This part sets the length of a brake strut by turning, one small step at a time, on an M8 × 1 rod that enters its nose and has an 11 mm shoulder. Measured from the nose, a still sleeve of 13.15 mm bore must be held between 15.5 and 39.5 mm, in front by a ring of 1.2 mm wire; a pawl tip 2.8 mm wide, whose middle wanders from 47.7 to 49.7 mm, pushes along the rim by somewhat under 2 mm in the stroke that must gain a step; and a plate stops against the far end at 59.5 mm, with an 8.4 mm stem reaching 16 mm inside. It carries 2 kN lengthwise, must add no more than 0.05 mm a step, and works in heat, salt and brake dust; the yearly need is 200,000.

With a 1 mm pitch, 32 teeth add 0.031 mm each. They stand π × 13.7/32 = 1.34 mm apart at the tips, within the pawl's stroke. Twenty teeth would stand 2.15 mm apart and not be gained in that stroke.

The blank is C10C, cold extruded and zinc plated. It is open from end to end: 15.5 mm of thread, then an 8.5 mm bore that guides the stem and clears the rod's thread.

A gear shaper cuts the teeth from the tail, each stroke ending in the neck before the collar; a ring broach would strike the 14.5 mm collar with its first ring before its last had cut. The tail is therefore 12.2 mm across, just under the 12.3 mm tooth roots, and a 1.5 mm neck separates the teeth from the collar. The band is 4.8 mm wide, so at least 2.4 mm of the pawl tip stays on it.

The 14.5 mm collar stops the sleeve. The ring sits in a groove 0.3 mm deep, and the nose tapers to 11.4 mm to spread it. The far end face has 37.8 mm², so 2 kN presses it with 53 MPa on average.

The part in FreeCAD (millimetres):

```python
"""Tube nut."""

from math import atan2, cos, radians, sin, tan

import FreeCAD as App
import Part
from FreeCAD import Vector

NUT_D, NUT_L, EDGE = 13, 59.5, 0.3
NOSE_D, NOSE_L, NOSE_R = 11.4, 4.5, 12
COLLAR_D, COLLAR_X, COLLAR_END = 14.5, 39.5, 45.2
TEETH, TIP_D, ROOT_D, TEETH_X, TEETH_END = 32, 13.7, 12.3, 46.7, 51.5
TOOTH, TOOTH_LAND, GULLET_ANGLE = 360 / TEETH, 1.5, 104.7
TAIL_D = ROOT_D - 0.1  # the teeth's cutter passes over it
MARK_X, MARK_PITCH, MARK_W, MARK_D = 52.6, 3, 0.6, 11.6
THREAD_D = 8
TAPPED_L = 15.5
MOUTH = 0.4
GUIDE_D = 8.5  # it guides the stem, and has room for the rod's thread and its grease
WIRE, RING_X = 1.2, 14.9
RING_GROOVE = 0.3


def sind(angle):
    return sin(radians(angle))


def cosd(angle):
    return cos(radians(angle))


def saw_teeth():
    """The corners of the ratchet; the steep flanks face the pawl."""
    flank = ((TIP_D, TOOTH_LAND - TOOTH), (ROOT_D, 0), (TIP_D, 0))
    return [
        Vector(TEETH_X, d / 2 * cosd(GULLET_ANGLE + k * TOOTH + a), d / 2 * sind(GULLET_ANGLE + k * TOOTH + a))
        for k in range(TEETH)
        for d, a in flank
    ]


def revolved(edges):
    """The solid that a closed profile sweeps about the X axis."""
    return Part.Face(Part.Wire(edges)).revolve(Vector(0, 0, 0), Vector(1, 0, 0), 360)


def polygon(corners):
    return Part.makePolygon([Vector(x, r, 0) for x, r in corners])


thread, guide, body, collar, tail = THREAD_D / 2, GUIDE_D / 2, NUT_D / 2, COLLAR_D / 2, TAIL_D / 2

corners = saw_teeth()
teeth = Part.Face(Part.makePolygon(corners + corners[:1])).extrude(Vector(TEETH_END - TEETH_X, 0, 0))

bore_corners = [
    (0, 0), (0, thread + MOUTH), (MOUTH, thread), (TAPPED_L, thread), (TAPPED_L, guide),
    (NUT_L - MOUTH, guide), (NUT_L, guide + MOUTH), (NUT_L, 0), (0, 0),
]
bore = revolved(polygon(bore_corners).Edges)

# the nose runs into the body through an arc
slope = atan2(body - NOSE_D / 2, NOSE_L)
tangent = NOSE_R * tan(slope / 2)
arc_start = (NOSE_L - tangent * cos(slope), body - tangent * sin(slope))
arc_middle = (NOSE_L + tangent - NOSE_R * sin(slope / 2), body - NOSE_R + NOSE_R * cos(slope / 2))
arc_end = (NOSE_L + tangent, body)
nose_arc = Part.Arc(*[Vector(x, r, 0) for x, r in (arc_end, arc_middle, arc_start)]).toShape()

marks = []
for x in (MARK_X + MARK_PITCH, MARK_X):
    marks += [(x + MARK_W, tail), (x + MARK_W, MARK_D / 2), (x, MARK_D / 2), (x, tail)]

ring_groove = [
    (RING_X + WIRE / 2, body), (RING_X + WIRE / 2, body - RING_GROOVE),
    (RING_X - WIRE / 2, body - RING_GROOVE), (RING_X - WIRE / 2, body),
]

outer_corners = [
    arc_start, (0, NOSE_D / 2), (0, 0), (NUT_L, 0),
    (NUT_L, tail - EDGE), (NUT_L - EDGE, tail), *marks,
    (COLLAR_END, tail), (COLLAR_END, collar - EDGE), (COLLAR_END - EDGE, collar),
    (COLLAR_X + EDGE, collar), (COLLAR_X, collar - EDGE), (COLLAR_X, body), *ring_groove, arc_end,
]
outside = revolved(polygon(outer_corners).Edges + [nose_arc])

nut = outside.fuse(teeth).cut(bore)

result = nut
Part.show(result)
```
